- Links shoulder and elbow of a 150 kg robot. Datum: shoulder axis; x forward, z to the elbow axis at 1,280 mm, y across.
- Shoulder reducer: output Ø300, face at y −85, 18 M16 threads on Ø240, 12 mm dowel at x 92. Peak 17,500 N m.
- Elbow reducer: output Ø240, face at y −175, 12 M16 on Ø190, dowel at x 68. Peak 12,250 N m.
- A spring balancer pulls with up to 39 kN at x −216, y −195, z −50, through a rod end with a ball 54 wide. The ball's pin is Ø48 in the arm, with a Ø80 flange on the outer side and four M6 screws on Ø66. The balancer's housing turns about a fixed axis at x −670, z −142. Toward the pin it is Ø372 up to 352 mm from there, and its nose narrows in steps to Ø84 at 405 mm. A lifting lug on top, 97 to 133 mm from the axis, stands 215 mm off the housing's centre line.
- Fixed buffers at y −94, faces at x −88, z 228 and x 19, z −240, stop the arm at 86° forward and 66° back.
- The forearm's stop lugs sweep radii 174 to 231 round the elbow, in to y −205, and end with upright faces at x ±66, z 1,087. The arm carries two buffers for them, 56 × 56 × 44.
- A cable bundle of 66 mm runs from joint to joint, protected.
- Steam, hosing. 1,000 a year.

The arm has to be stiff, hollow for the cables, and joined to four neighbours at odd places. A sand casting in ductile iron gives all that in one piece, and 1,000 a year pay for the pattern and cores.

It is a closed box with 11 mm walls. Between the cable windows it is roughly 300 × 200, but its sides lean in, so the section modulus is near 670 cm³ at the hollow in its rear edge. When the arm is lifted from full lean, the balancer's 39 kN on a lever of up to 222 mm adds 8,600 N m to the reducer's 17,500, and these 26,100 N m give about 39 MPa. The windows raise that locally, which is to be tested.

Each hub is a 28 mm web with a 6 mm recess that centres the reducer. The outer side is open there, so a wrench reaches the M16 screws.

Two lugs hold the balancer's pin. The 64 mm slot between them leaves 5 mm each side of the ball. A lug at x −220, z −95 meets the fixed buffers at both ends of travel. A rib 193 mm below the elbow carries the other two buffers back to back, in a hollow that clears the forearm's lugs.

The rear edge is hollowed for the balancer's housing, up to z 580, and the core moves in with it to keep the 11 mm wall. The crushed buffer sets the depth, not the 66° at which the arm meets it. A hollow 25 mm shallower would clear the housing by about 12 mm at 66°. But that buffer gives 28 mm, which lets the arm go on to about 73°, and there the edge would be 17 mm inside the housing and 2 mm inside its lifting lug. As it is, the edge clears the housing there by about 7 mm, and the lug by about 10.

The model, in FreeCAD:

```python
"""Lower arm."""

import FreeCAD as App
import Part
from FreeCAD import Vector
from math import acos, atan2, cos, degrees, dist, radians, sin, tan

ARM_LENGTH = 1280
PITCH = {3: 0.5, 4: 0.7, 5: 0.8, 6: 1, 8: 1.25, 10: 1.5, 12: 1.75, 16: 2, 20: 2.5, 24: 3}
CLEAR = {3: 3.4, 4: 4.5, 5: 5.5, 6: 6.6, 8: 9, 10: 11, 12: 13.5, 16: 17.5, 20: 22, 24: 26}
POINT, JIG_POINT = tan(radians(20)), tan(radians(31))  # cones of a 140 and a 118 degree drill
STOCK = 3  # on cast faces that are machined
LEAD = 1  # lead-in chamfers
ACROSS = {  # the turn from XY to the plane across an axis, and the sign of the height on it
    "X": (Vector(1, 1, 1), 120, 1),
    "Y": (Vector(1, 0, 0), 90, -1),
    "Z": (Vector(0, 0, 1), 0, 1),
}
CENTRE = (0, 0)


def polar(radius, angle, about=CENTRE):
    return (about[0] + radius * cos(radians(angle)), about[1] + radius * sin(radians(angle)))


def heading(a, b):
    return degrees(atan2(b[1] - a[1], b[0] - a[0]))


def ring(diameter, count, start=0, about=CENTRE):
    """Points of a bolt circle."""
    return [polar(diameter / 2, start + 360 * k / count, about) for k in range(count)]


def oblong(x0, x1, y0, y1, r):
    """Corner circles of a rounded rectangle."""
    return [(x1 - r, y1 - r, r), (x0 + r, y1 - r, r), (x0 + r, y0 + r, r), (x1 - r, y0 + r, r)]


def inset(circles, by):
    return [(x, y, r - by) for x, y, r in circles]


def wraps(circles):
    """The angles at which a band meets and leaves each circle (x, y, r), anticlockwise; r < 0 is a hollow."""
    leave = [heading(a, b) - degrees(acos((a[2] - b[2]) / dist(a[:2], b[:2]))) for a, b in zip(circles, circles[1:] + circles[:1])]
    return [(a, a + (b - a) % 360 - 360 * (c[2] < 0)) for c, a, b in zip(circles, leave[-1:] + leave, leave)]


def band(circles, z):
    """A band laid round circles at a height: arcs and their tangents."""
    if len(circles) == 1:
        x, y, r = circles[0]
        return Part.Wire([Part.Circle(Vector(x, y, z), Vector(0, 0, 1), r).toShape()])
    arcs = [[Vector(*polar(c[2], t, c), z) for t in (a, (a + b) / 2, b)] for c, (a, b) in zip(circles, wraps(circles))]
    edges = []
    for a, b in zip(arcs, arcs[1:] + arcs[:1]):
        edges += [Part.Arc(*a).toShape(), Part.LineSegment(a[2], b[0]).toShape()]
    return Part.Wire(edges)


def section(points):
    """The face inside (radius, height) points; a third number rounds that corner."""
    corners = []
    for k, p in enumerate(points):
        here = Vector(p[0], 0, p[1])
        if len(p) == 2:
            corners.append([here])
            continue
        r = p[2]
        before, after = [(Vector(q[0], 0, q[1]) - here).normalize() for q in (points[k - 1], points[(k + 1) % len(points)])]
        half = before.getAngle(after) / 2
        middle = (before + after).normalize()
        corners.append([here + before * (r / tan(half)), here + middle * (r / sin(half) - r), here + after * (r / tan(half))])
    edges = []
    for a, b in zip(corners, corners[1:] + corners[:1]):
        if len(a) == 3:
            edges.append(Part.Arc(*a).toShape())
        edges.append(Part.LineSegment(a[-1], b[0]).toShape())
    return Part.Face(Part.Wire(edges))


def stack(axis, *levels, ends=(0, 0)):
    """A drafted body lofted through (height, circles); ends: the radii of its first and last edge."""
    turn, angle, up = ACROSS[axis]
    body = Part.makeLoft([band(c, up * h) for h, c in levels], True, True)
    for (h, _), r in zip((levels[0], levels[-1]), ends):
        if r:
            body = body.makeFillet(r, [e for e in body.Edges if abs(e.CenterOfMass.z - up * h) < 1e-3])
    return body.rotated(Vector(), turn, angle)


def boss(axis, circles, foot, top, edge=0, draft=2):
    """A pad from foot to top, with draft and a rounded top edge."""
    return stack(axis, (foot, circles), (top, inset(circles, abs(top - foot) * tan(radians(draft)))), ends=(0, edge))


def turned(axis, points, at=CENTRE):
    """A profile of (radius, height) revolved about an axis."""
    turn, angle, up = ACROSS[axis]
    face = section([(p[0], up * p[1], *p[2:]) for p in points])
    body = face.revolve(Vector(), Vector(0, 0, 1), 360)
    return body.translated(Vector(*at, 0)).rotated(Vector(), turn, angle)


def prism(axis, circles, low, high):
    """A band of circles, extruded from one height to another."""
    turn, angle, up = ACROSS[axis]
    body = Part.Face(band(circles, up * low)).extrude(Vector(0, 0, up * (high - low)))
    return body.rotated(Vector(), turn, angle)


def grow(body, features, radius):
    """Adds to a casting, with a fillet where the feature meets it."""
    old = Part.makeCompound(body.Edges + [e for f in features for e in f.Edges])
    body = body.fuse(features).removeSplitter()
    seams = []
    for e in body.Edges:
        middle = Part.Vertex(e.valueAt((e.FirstParameter + e.LastParameter) / 2))
        if middle.distToShape(old)[0] > 1e-4:
            seams.append(e)
    return body.makeFillet(radius, seams)


def sunk(way, profile, top, at):
    """A profile of (radius, depth) turned below a face that looks that way, at each point."""
    out = 1 if way[0] == "+" else -1
    return [turned(way[1], [(u, top - out * deep) for u, deep in [*profile, (0, 0)]], p) for p in at]


def bore(way, d, top, floor, at=CENTRE, lead=0):
    r, depth = d / 2, abs(top - floor)
    return sunk(way, [(0, depth), (r, depth), *([(r, lead)] if lead else []), (r + lead, 0)], top, [at])


def holes(way, at, d, top, depth, tip=POINT):
    """tip: the cone of the drill, or 0 for a flat counterbore."""
    r = d / 2
    return sunk(way, [(0, depth + r * tip), (r, depth), (r, 0)], top, at)


def taps(way, at, d, top, depth):
    pitch = PITCH[d]
    r, core, drilled = d / 2, round(d - pitch, 2) / 2, depth + 2 * pitch
    return sunk(way, [(0, drilled + core * POINT), (core, drilled), (core, depth), (r, depth), (r, 0)], top, at)


DOWEL = {"d": 12, "proud": 10}


def dowel_holes(way, pin, at, face):
    return holes(way, at, pin["d"], face, pin["proud"] + 2, JIG_POINT)


def zero_mark(way, at, top):
    """A seat for the setting gauge; the two of an axis line up at its zero"""
    return holes(way, [at], 5, top, 4, JIG_POINT)


REDUCER_2 = {"output": 300, "out_circle": 240, "out_count": 18, "pin_radius": 92}
REDUCER_3 = {"output": 240, "out_circle": 190, "out_count": 12, "pin_radius": 68}


def output_screws(r, at=CENTRE):
    return ring(r["out_circle"], r["out_count"], 0, at)


def output_dowel(r, at=CENTRE):
    return [polar(r["pin_radius"], 0, at)]


ELBOW_DAMPER = {"length": 56, "width": 56}  # the end stops of axis 3: they give 28 before their screws are reached, and take 1.6 kJ
HUB_2 = -85  # output face of reducer 2
BALANCER_Y = -195
PIN_FLANGE, PIN_CIRCLE = (80, 6), 66  # each pin of the balancer stops on its flange, and four screws keep it there
STOP_2_Y = -94  # the buffers of axis 2 look rearward, and the lower arm's lug meets them 1 degree beyond its range
BALANCER_PIN = (-216, -50)
FORK_GAP = 32
FORK = (-305, -125)
LINK_PIN = 48
LINK_SEAT = FORK[0] + 2
ELBOW = (0, ARM_LENGTH)
ARM_OUTLINE = [(0, 0, 183), (-365, 260, 598), (*ELBOW, 152), (-500, 380, -400)]
ARM_FACE = [(15, 0, 150), (-330, 260, 505), (14, ARM_LENGTH, 126), (-390, 400, -400)]  # the flat on its outer side
ARM_Y = (-172, -215, -300, -388)  # inner face, parting, crease, outer face
ARM_WALL, RECESS, WEB = 11, 6, 28
HUB_3 = -175  # output face of reducer 3
MOUTHS = ((CENTRE, HUB_2, 146, 152), (ELBOW, HUB_3, 120, 126))  # place, hub, radius at the floor and at the lip
ARM_BOSSES = [(35, 270), (125, 245), (50, 550), (120, 760), (10, 1050), (90, 1050)]
FORK_LUG = [(*BALANCER_PIN, 54), (-130, -25, 62)]
ARM_DAMPER = ((-236, 705), 196)  # a knock pad: place on the front, seat
STOP_LUG_2 = (-220, -95, 22)
STOP_3 = (-178, 193, 22)  # the rib with the two buffers of axis 3: their y, their distance from the axis, its half width
STOP_TRACK = (160, 238, -209)  # the forearm's stop lugs run in this hollow of the inner face: radii, floor
BALANCER_HOLLOW = [(-500, 380, 425), (-502, 410, 425)]  # in the rear edge: it clears the balancer's housing and lifting lug with the rear buffer crushed, at 73 degrees
DAMPER_3 = (STOP_3[0], ARM_LENGTH - STOP_3[1])
ARM_CLAMPS = [(50, 320), (20, 880)]  # the harness is clamped inside the inner wall
ARM_PAD = oblong(35, 125, 355, 415, 6)
LINK_SCREWS = ring(PIN_CIRCLE, 4, 45, BALANCER_PIN)


def slants(wall):
    """The outer side falls away toward both hubs."""
    return [Part.Face(Part.makePolygon([Vector(-400, y + wall, z) for y, z in p + p[:1]])).extrude(Vector(800, 0, 0)) for p in
            ([(-222, -228), (-416, 268), (-500, 268), (-500, -228)], [(-416, 1003), (-280, 1487), (-500, 1487), (-500, 1003)])]


def stop_track(wall):
    inside, outside, floor = STOP_TRACK
    return turned("Y", [(inside - wall, floor - wall, 4 + wall), (outside + wall, floor - wall, 4 + wall), (outside + wall + 2, -160), (inside - wall - 2, -160)], ELBOW)


def balancer_hollow(wall):
    """It widens from the parting to both sides, as draft."""
    return stack("Y", *((y, inset(BALANCER_HOLLOW, -wall - d)) for y, d in ((-160, 2), (ARM_Y[1], 0), (-400, 6))))


def arm_body():
    inner, parting, crease, outer = ARM_Y
    body = stack("Y", (inner, inset(ARM_OUTLINE, 30)), (parting, ARM_OUTLINE), (crease, inset(ARM_OUTLINE, 8)), (outer, ARM_FACE), ends=(10, 14))
    body = body.cut(slants(0))
    body = grow(body, [stack("Y", (HUB_2 + RECESS + STOCK, [(0, 0, 171)]), (parting + 1, [(0, 0, 181)]))], 12)
    body = grow(body, [boss("Y", [(*ELBOW, 136)], -200, HUB_3 + RECESS + STOCK)], 5)
    body = body.fuse(stack("Y", (FORK[1], inset(FORK_LUG, 4)), (parting, FORK_LUG), (FORK[0], inset(FORK_LUG, 4)), ends=(6, 6))).removeSplitter()
    body = body.fuse(boss("Y", inset([STOP_LUG_2], -2), BALANCER_Y, STOP_2_Y + 10, 3, 1.2)).removeSplitter()
    (y, z), half = DAMPER_3, STOP_3[2]
    body = body.cut(stop_track(0).cut(boss("Y", oblong(1 - half, half - 1, z - 70, z + 70, 4), parting, -150, 0, 1.2)))
    body = body.fuse(boss("Y", oblong(-half - 0.7, half + 0.7, z - ELBOW_DAMPER["width"] / 2 - 2, z + ELBOW_DAMPER["width"] / 2 + 1, 4), parting + 2, y + ELBOW_DAMPER["length"] / 2, 2, 1.1)).removeSplitter()
    body = body.fuse(boss("Y", ARM_PAD, outer + 2, outer - 3, 1.5, 15)).removeSplitter()
    body = grow(body, [boss("Y", [(*p, 19)], outer + 12, outer - 9, 3, 8) for p in ARM_BOSSES], 5)
    return body.cut(balancer_hollow(0))


def arm_cores():
    inner, parting, crease, outer = ARM_Y
    w = ARM_WALL
    beam = stack("Y", (inner - w, inset(ARM_OUTLINE, 30 + w / 2)), (parting - 4, inset(ARM_OUTLINE, w + 1)), (crease + 4, inset(ARM_OUTLINE, w + 8)), (outer + w, inset(ARM_FACE, w / 2)), ends=(6, 6))
    beam = beam.cut([*slants(w + 1), prism("Y", [(0, 0, 172), (0, -100, 240)], -100, -500), prism("Y", [(*ELBOW, 142), (0, ARM_LENGTH + 120, 220)], -100, -500)])
    beam = beam.cut([stop_track(w), balancer_hollow(w), prism("Y", [(*ELBOW, STOP_TRACK[0] + 10)], STOP_TRACK[2] - w, -160)]).removeSplitter()
    for at, hub, floor, lip in MOUTHS:
        beam = beam.fuse(turned("Y", [(0, hub - WEB - STOCK), (floor, hub - WEB - STOCK, 8), (lip, outer - 4), (lip - 8, outer - 50), (0, outer - 50)], at)).removeSplitter()
    beam = beam.fuse([prism("Z", oblong(-15, 98, -335, -215, 40), 60, 260), prism("Z", oblong(-50, 80, -345, -225, 40), 1080, 1240)]).removeSplitter()  # windows for the harness
    slot = stack("Y", *((y, inset([(-250, -58, 92), (-340, -80, 70)], d)) for y, d in ((BALANCER_Y + FORK_GAP, 1), (parting, 0), (BALANCER_Y - FORK_GAP, 0.5))))
    return [beam, slot.cut(prism("Y", [(0, 0, 171)], -100, -400))]


ARM_TOOLING = [
    # accessory holes
    holes("-Y", ARM_BOSSES, 9, ARM_Y[3] - 9, 26),
    holes("+Y", ARM_BOSSES, 9, ARM_Y[0], 54),
]
ARM_SIDES = [
    # hub 2 face and pilot
    [prism("Y", [(0, 0, 173)], HUB_2 + RECESS, HUB_2 + RECESS + 2 * STOCK)],
    bore("+Y", REDUCER_2["output"], HUB_2 + RECESS, HUB_2, lead=LEAD),
    # hub 3 face and pilot
    bore("+Y", 278, HUB_3 + RECESS + STOCK, HUB_3 + RECESS, ELBOW),
    bore("+Y", REDUCER_3["output"], HUB_3 + RECESS, HUB_3, ELBOW, LEAD),
    # hub screws
    holes("+Y", output_screws(REDUCER_2), CLEAR[16], HUB_2, WEB + 5),
    holes("+Y", output_screws(REDUCER_3, ELBOW), CLEAR[16], HUB_3, WEB + 5),
    # hub screw seats
    holes("-Y", output_screws(REDUCER_2), 28, HUB_2 - WEB - STOCK, STOCK, 0),
    holes("-Y", output_screws(REDUCER_3, ELBOW), 28, HUB_3 - WEB - STOCK, STOCK, 0),
    # link pin seat
    bore("-Y", PIN_FLANGE[0] + 1, FORK[0], LINK_SEAT, BALANCER_PIN),
]
ARM_JIG = [
    # link pin bore and screws
    holes("-Y", [BALANCER_PIN], LINK_PIN, FORK[0], FORK[1] - FORK[0] + 2, JIG_POINT),
    taps("-Y", LINK_SCREWS, 6, LINK_SEAT, 17),
    # pad screw
    taps("+X", [ARM_DAMPER[0]], 8, ARM_DAMPER[1] + 2, 20),
    # buffer screw
    taps("+X", [DAMPER_3], 8, STOP_3[2] + 0.5, 16),
    zero_mark("+X", (HUB_2 - 4, 0), 172),
    dowel_holes("+Y", DOWEL, output_dowel(REDUCER_2), HUB_2),
    dowel_holes("+Y", DOWEL, output_dowel(REDUCER_3, ELBOW), HUB_3),
    # harness clamps
    holes("+Y", ARM_CLAMPS, CLEAR[8], ARM_Y[0], 16),
    zero_mark("+Z", (0, ARM_Y[1] - 10), ARM_LENGTH + 151.5),
    # buffer screw
    taps("-X", [DAMPER_3], 8, -STOP_3[2] - 0.5, 16),
]

part = arm_body().cut(arm_cores())
for tools in ARM_TOOLING + ARM_SIDES + ARM_JIG:
    part = part.cut(tools)

result = part.removeSplitter()
Part.show(result)
```
